- Swings on a robot's forked forearm and houses the gears that twist a welding torch.
- Datum: bend axis x 0, z 0; middle of the fork y 0.
- Fork faces: y 48 and −56.5.
- Left: bearing 50 × 65 × 7 at y 38 to 45; reducer cup seats at y 30 on a 0.1 mm diamond friction foil, boss 27.2 mm, six M3 on 19.
- Right: bearing 40 × 52 × 7 at y −48 to −55. A bevel pinion enters through it.
- Twist axis: vertical at x 30. Gear 85 mm across at z −169 to −160, bearing 50 × 65 × 7 at −128 to −121, seal 50 × 60 × 5 above.
- Gear shaft: vertical at x 0, y −40, its flanged bearing 8 × 16 × 5 at z −35 to −30.
- Gear cover: joins at z −172, four M4 on a 99 mm circle, two 4 mm dowels on a 102 mm circle. It carries the lower bearings of both vertical shafts.
- A 26 mm torch cable drops between the bearings into the twist axis.
- Peaks: 34 N m bend, 12 N m twist. Spatter; greased gears.
- 3,000 a year.

Two ears, a gear drum and a cable gap between them make a shape that only a casting gives cheaply. I use A356 in sand, with a core between the ears. Light metal matters, since the whole arm carries this part.

The ears stand 43 mm apart, so the 26 mm cable can sway as the wrist bends. They clear the fork by 2 and 1.5 mm. A small bridge ties them together in front of the cable.

The seats of both vertical shafts are bored upward from the sole: drum, bearing and seal on the twist axis, and the long bore for the gear shaft. One setting then keeps their 50 mm centre distance at the upper bearings. At the lower ones the cover's own bores keep it, and its two dowels line them up with these.

The shaft's upper bearing stops on its flange against a shoulder, so it goes in from below with the shaft. The left and the upper 65 mm bearings slide into blind seats 0.02 mm larger, on retaining compound, because no anvil reaches behind them.

Drilled ports let grease in and out of the rooms of the bevel and spur gears. The reducer's room has only its outlet here; its inlet is in the cap on the fork.

CAD program (CadQuery, mm):

```python
"""Wrist body."""

import math
import cadquery as cq

TWIST_X = 30
FRONT, REAR, LEFT, RIGHT, UP, DOWN = (1, 0, 0), (-1, 0, 0), (0, 1, 0), (0, -1, 0), (0, 0, 1), (0, 0, -1)
DRAFT, LEAD_IN = math.tan(math.radians(1.5)), 0.5


def facing(way, x=0, y=0, z=0):
    return cq.Plane((x, y, z), LEFT if way[0] else FRONT, way)


def outline(circles, at, inset=0):
    """The wire of a band drawn anticlockwise round circles (x, y, r) on a workplane; a negative r is a hollow, 0 a sharp corner."""
    circles = [(x, y, r - inset) for x, y, r in circles]
    pairs = list(zip(circles, circles[1:] + circles[:1]))
    heads = [math.atan2(by - ay, bx - ax) + math.asin((r - s) / math.hypot(bx - ax, by - ay)) for (ax, ay, r), (bx, by, s) in pairs]

    def on(circle, head):
        x, y, r = circle
        return x + r * math.sin(head), y - r * math.cos(head)

    band = at.moveTo(*on(circles[0], heads[-1]))
    for k, (a, b) in enumerate(pairs):
        if a[2]:
            sweep = (heads[k] - heads[k - 1]) % math.tau - math.tau * (a[2] < 0)
            band = band.threePointArc(on(a, heads[k - 1] + sweep / 2), on(a, heads[k]))
        band = band.lineTo(*on(b, heads[k]))
    return band.close()


def oblong(x0, x1, y0, y1, r=0):
    return [(x0 + r, y0 + r, r), (x1 - r, y0 + r, r), (x1 - r, y1 - r, r), (x0 + r, y1 - r, r)]


def tapered(circles, levels):
    """An outline drawn through levels (height, inset) along the normal of XZ."""
    wires = [outline(circles, cq.Workplane("XZ").workplane(offset=z), inset).val() for z, inset in levels]
    return cq.Workplane(obj=cq.Solid.makeLoft(wires, True))


def turned(profile, at):
    """A profile of corners (diameter, height), revolved about the plane's normal."""
    half = cq.Workplane(cq.Plane(at.origin, at.xDir, -at.yDir))
    return half.polyline([(d / 2, z) for d, z in profile]).close().revolve(360, (0, 0, 0), (0, 1, 0))


def bore(mouth, steps, lead=LEAD_IN, seats=()):
    """A milled bore: the plane of its mouth, looking out, and its steps (diameter, depth), the widest first. The mouth has a lead-in, and so has each sunk diameter in seats."""
    corners, top = [], 0
    for d, depth in steps:
        if top:
            lead = LEAD_IN if d in seats else 0
        if lead:
            corners.append((d + 2 * lead, top))
        corners += [(d, top - lead), (d, -depth)]
        top = -depth
    return turned([(0, 0), *corners, (0, top)], mouth)


def polar(r, degrees):
    return r * math.cos(math.radians(degrees)), r * math.sin(math.radians(degrees))


PITCH = {3: 0.5, 4: 0.7, 5: 0.8, 6: 1, 8: 1.25, 10: 1.5, 12: 1.75, 16: 2}


def tapped(m, length, grip, way, at):
    """Holes for a set of screws: grip is what lies under the head, at are points on the tapped face, way points to the heads."""
    thread = length - grip + 2 * PITCH[m]
    drilled = thread + 2 * PITCH[m]
    core = m - PITCH[m]
    profile = [(0, 0), (m, 0), (m, -thread), (core, -thread), (core, -drilled), (0, -drilled - 0.3 * core)]
    return [turned(profile, facing(way, *p)) for p in at]


def port(m, mouth, depth, sunk=0.5):
    """A port that a set screw closes, drawn up where the thread ends: its size, the plane of its mouth, its depth, and how far the screw is sunk."""
    return bore(mouth, [(m, sunk + m - 0.2), (m - PITCH[m], depth)], 0)


def ring(at, pcd, angles):
    """Points on a bolt circle, at the angles listed."""
    return [at.toWorldCoords(polar(pcd / 2, a)).toTuple() for a in angles]


EAR_Y, RIGHT_EAR_Y, LEFT_EAR_Y = 21.5, 55, 46
RIGHT_EAR = [(0, 0, 37), (-72.5, -122, -60), (-2.5, -158, 10), (16, -158, 10), (38, -116, 10), (237, -42, -200)]
LEFT_EAR = [(0, 0, 39), (2, -122, 10), (16, -122, 10), (36, -66, -10), (41, -48, 6)]
EAR_BRIDGE = oblong(29, 37.5, -48, -24, 3)  # ties the ears together in front of the torch cable
DRUM_TOP_Z = -113
WRIST_FOOT_Z = (-160, -172)
WRIST_FOOT = [(0, -40, 15), (50, -20, 32), (83, 0, 0), (50, 20, 32), (10, 20, 32), (-23, 0, 0)]
DRUM_LUG, DRUM_LUG_Y = oblong(18, 40, DRUM_TOP_Z - 6, DRUM_TOP_Z + 11, 3), (28, 39)  # at the foot of the left ear
FOOT_BOSS, FOOT_BOSS_D = facing(RIGHT, 0, -59, -165.5), 11


def wrist_skin():
    top, (foot, sole) = DRUM_TOP_Z, WRIST_FOOT_Z
    half = (
        cq.Sketch()
        .polygon([(0, top + 1), (44, top - 0.7), (45, top - 18), (48.5, top - 21), (49, foot - 4), (0, foot - 4), (0, top + 1)])
        .vertices(cq.selectors.NearestToPointSelector((44, top - 0.7, 0)))
        .fillet(4)
        .reset()
        .vertices(cq.selectors.NearestToPointSelector((48.5, top - 21, 0)))
        .fillet(2)
        .reset()
    )
    drum = cq.Workplane("XZ", origin=(TWIST_X, 0, 0)).placeSketch(half).revolve(360, (0, 0, 0), (0, 1, 0))

    drafted = (
        cq.Workplane("YZ")
        .workplane(offset=-40)
        .polyline([(-60, sole), (60, sole), (60, foot), (0, foot + 60 * DRAFT), (-60, foot)])
        .close()
        .extrude(140)
    )
    flange = outline(WRIST_FOOT, cq.Workplane("XY").workplane(offset=sole)).extrude(foot + 2 - sole).intersect(drafted)

    right_ear = (
        tapered(RIGHT_EAR, [(EAR_Y, -1), (RIGHT_EAR_Y, 0)])
        .faces(">Y").edges().fillet(2)
        .faces("<Y").edges().fillet(8)
    )
    left_ear = (
        tapered(LEFT_EAR, [(-EAR_Y, -0.7), (-LEFT_EAR_Y, 0)])
        .faces("<Y").edges().fillet(3)
        .faces(">Y").edges().fillet(2)
    )
    bridge = outline(EAR_BRIDGE, cq.Workplane("XZ")).extrude(EAR_Y + 2.5, both=True)
    lug = (
        tapered(DRUM_LUG, [(-DRUM_LUG_Y[0], 0), (-DRUM_LUG_Y[1], 0.4)])
        .faces("<Y").edges().fillet(1.5)
        .faces(">Y").edges().fillet(1.5)
    )
    boss = turned([(0, 0), (FOOT_BOSS_D, 0), (FOOT_BOSS_D + 1, -8), (0, -8)], FOOT_BOSS)
    return drum.union(flange).union(right_ear).union(left_ear).union(bridge).union(lug).union(boss)


B688 = (8, 16, 5)
B6808 = (40, 52, 7)
B6810 = (50, 65, 7)
BEARING_FLANGE = (18, 1.1)
TIGHT = 0.01
THIN_SEAT_D = B6810[1] + 0.02  # H7: each 6810 is pressed on its journal on the bench, then slides into its blind seat on retaining compound
UPPER_SEAL = (50, 60, 5)
MARK_D, MARK_DEPTH = 3, 2.5  # home marks: a drilled pair at each joint lines up at its zero


def home_mark(at):
    return turned([(0, 2), (MARK_D, 2), (MARK_D, -MARK_DEPTH), (0, -MARK_DEPTH - 0.3 * MARK_D)], at)


CUP_Z = -21.5
CUP_BOSS_D = 27.2
BEND_SPLINE_Y = 51.5
LEFT_BEARING_Y = 38
EAR_FLOOR_Y = BEND_SPLINE_Y + CUP_Z
CUP_SCREWS = tapped(3, 10, 5, LEFT, ring(facing(LEFT, y=EAR_FLOOR_Y), 19, range(0, 360, 60)))
BEND_MARK = facing(UP, 0, 11 - RIGHT_EAR_Y, RIGHT_EAR[0][2])
TWIST_TEETH = 83
TWIST_PINION_TEETH = 17
SHAFT_Y = -math.sqrt(((TWIST_TEETH + TWIST_PINION_TEETH) / 2) ** 2 - TWIST_X ** 2)
SOLE_Z = WRIST_FOOT_Z[1]
UPPER_BEARING_Z = -128
SHAFT_BEARING_Z = -35
LEFT_EAR_BORE = bore(facing(LEFT, y=LEFT_EAR_Y), [(THIN_SEAT_D, LEFT_EAR_Y - LEFT_BEARING_Y), (61, 14.5), (CUP_BOSS_D, LEFT_EAR_Y - EAR_FLOOR_Y), (9.5, 17)],
                     seats=(CUP_BOSS_D,))
RIGHT_EAR_BORE = bore(facing(RIGHT, y=-RIGHT_EAR_Y), [(B6808[1] - TIGHT, B6808[2]), (49, 29.5)])
OUTPUT_BORE = bore(facing(DOWN, TWIST_X, 0, SOLE_Z), [(88, 15), (67, 42), (THIN_SEAT_D, UPPER_BEARING_Z + B6810[2] - SOLE_Z), (UPPER_SEAL[1], 56.5), (52, 61)],
                   seats=(THIN_SEAT_D, UPPER_SEAL[1]))
SHAFT_SEAT_Z = SHAFT_BEARING_Z + BEARING_FLANGE[1]
SHAFT_SEAT = facing(DOWN, 0, SHAFT_Y, SHAFT_SEAT_Z)  # the shoulder on which the upper bearing's flange stops
SEAT_DEPTH, SEAT_LEAD = SHAFT_SEAT_Z - SOLE_Z, 0.3
SHAFT_BORE = bore(facing(DOWN, 0, SHAFT_Y, SOLE_Z), [(21, 15), (BEARING_FLANGE[0] + 0.5, SEAT_DEPTH), (B688[1] - TIGHT, SEAT_DEPTH + 4.5), (15.5, SEAT_DEPTH + 5.1), (14, 152)], 0)
SPUR_PORTS = [port(6, facing(RIGHT, -6, -RIGHT_EAR_Y, -62), 16, 0), port(6, facing(LEFT, TWIST_X, 49, -142), 18)]  # grease in down the pinion shaft, and out across the drum
BEVEL_PORTS = [port(6, facing(way, 38 * way[0], -34), 16) for way in (REAR, FRONT)]  # in and out, across the room of the bevel pair
FOOT_PLUG_D, FOOT_WALL = 6, 9.5  # on to the spur pinion's teeth
BEND_OUTLET = port(5, facing(UP, 0, 33.8, 40), 11, 1)
WRIST_PORTS = [*SPUR_PORTS, *BEVEL_PORTS, BEND_OUTLET]
SOLE = facing(UP, TWIST_X, 0, SOLE_Z)
GEAR_COVER_SCREWS = tapped(4, 20, 12, DOWN, ring(SOLE, 99, (45, 135, 212, 315)))
COVER_DOWEL, COVER_DOWELS = (4, 10), ring(SOLE, 102, (32, 302))

mouth = B688[1] + 2 * SEAT_LEAD
dowel_holes = cq.Workplane("XY").pushPoints(COVER_DOWELS).circle(COVER_DOWEL[0] / 2).extrude(COVER_DOWEL[1] / 2 + 1, both=True)
cuts = [
    LEFT_EAR_BORE, RIGHT_EAR_BORE, OUTPUT_BORE,
    SHAFT_BORE, *GEAR_COVER_SCREWS, dowel_holes,
    turned([(0, 0), (mouth, 0), (0, -0.3 * mouth)], SHAFT_SEAT),  # lead-in
    *WRIST_PORTS, cq.Workplane(FOOT_BOSS).circle(FOOT_PLUG_D / 2).extrude(-FOOT_WALL), home_mark(BEND_MARK),
    *CUP_SCREWS,
]

body = wrist_skin()
for tool in cuts:
    body = body.cut(tool)

result = body
```
